The ring closes the top of a bushing's porcelain shell and passes 16 kA from a central bar to four terminal plates. Datum: the ring's sealing face, looking down; heights upward.

Requirements:
- Central aluminium bar, 240 mm diameter, top at +21, with a 12 mm bevel on its top edge. The joint is permanent, oil-tight and conducting.
- Four plate feet on the top at +21, each 190 × 28 mm, outer faces 151 mm from the axis, with 10 mm weld fillets round them.
- Porcelain end 1 mm below the datum: bore 292 mm ± 3%, outside 334 mm. A 1 mm cushion, 317 to 338 mm, lies between. The shell must be centred; a wound liner can fill the gap.
- O-ring 304 × 7 inside the cushion, holding 2 bar.
- Clamp force up to 76 kN. Outdoors.
- 300 a year.

Welding to an aluminium bar, and the current, point to the conductor alloy 6101-T6. The ring is turned from a blank, and its seat is finished true to the bar after welding.

A 12 mm bevel at the bottom of the bore answers the bar's bevel above, so the seam is welded from both sides. The two bevels alone give 2π × 120 × 24 = 18,100 mm², or 0.88 A/mm².

The body is 21 mm thick and 374 mm across. The corners of the plate feet reach 178 mm from the axis, which leaves 7 mm of flat there, so the 10 mm fillets must shrink a little at those corners.

A spigot 281 mm in diameter and 10 long enters the shell. The smallest fired bore is 283 mm, which still leaves about 1 mm all round for a liner.

The O-ring groove is 4.5 deep. With the cushion's 1 mm, the 7 mm cord is squeezed 21%. The groove's 317 mm outer wall grips the 318 mm ring while the parts are stacked.

The model, in FreeCAD:

```python
"""Top ring."""

import FreeCAD as App
import Part
from FreeCAD import Vector

EDGE = 1.5  # chamfer of rims
END_GROOVE_R0, END_GROOVE_R1, END_GROOVE_DEPTH = 149.5, 158.5, 4.5  # the outer wall grips its ring
SPIGOT_R, SPIGOT_H = 140.5, 10  # leaves room for a liner in the smallest fired bore
BARREL_R = 120
TOP_RING_BORE_R = BARREL_R + 0.1
TOP_RING_R, TOP_RING_T = 187, 21
WELD_BEVEL = 12  # from above and below; the seams fill both


def rim(r, z0, z1):
    """Section of a rim with both edges chamfered, from the bottom up."""
    return [(r - EDGE, z0), (r, z0 + EDGE), (r, z1 - EDGE), (r - EDGE, z1)]


def band(r0, r1, z0, z1):
    """Section of a plain ring or groove."""
    return [(r0, z0), (r1, z0), (r1, z1), (r0, z1)]


def end_groove(z, way):
    """Section of the O-ring groove in a face at z that looks up (1) or down (-1)."""
    return band(END_GROOVE_R0, END_GROOVE_R1, z - way * END_GROOVE_DEPTH, z)


def turned(section):
    """Solid of a section of (r, z) points turned about the z axis."""
    points = [Vector(r, 0, z) for r, z in section]
    face = Part.Face(Part.makePolygon(points + points[:1]))
    return face.revolve(Vector(0, 0, 0), Vector(0, 0, 1), 360)


TOP_RING_OUTLINE = [(SPIGOT_R, -SPIGOT_H), (SPIGOT_R, 0), *rim(TOP_RING_R, 0, TOP_RING_T)]
TOP_RING_BORE = [(TOP_RING_BORE_R + WELD_BEVEL, -SPIGOT_H), (TOP_RING_BORE_R, WELD_BEVEL - SPIGOT_H), (TOP_RING_BORE_R, TOP_RING_T)]

ring = turned(TOP_RING_OUTLINE + TOP_RING_BORE[::-1])
ring = ring.cut(turned(end_groove(0, -1)))

result = ring
Part.show(result)
```
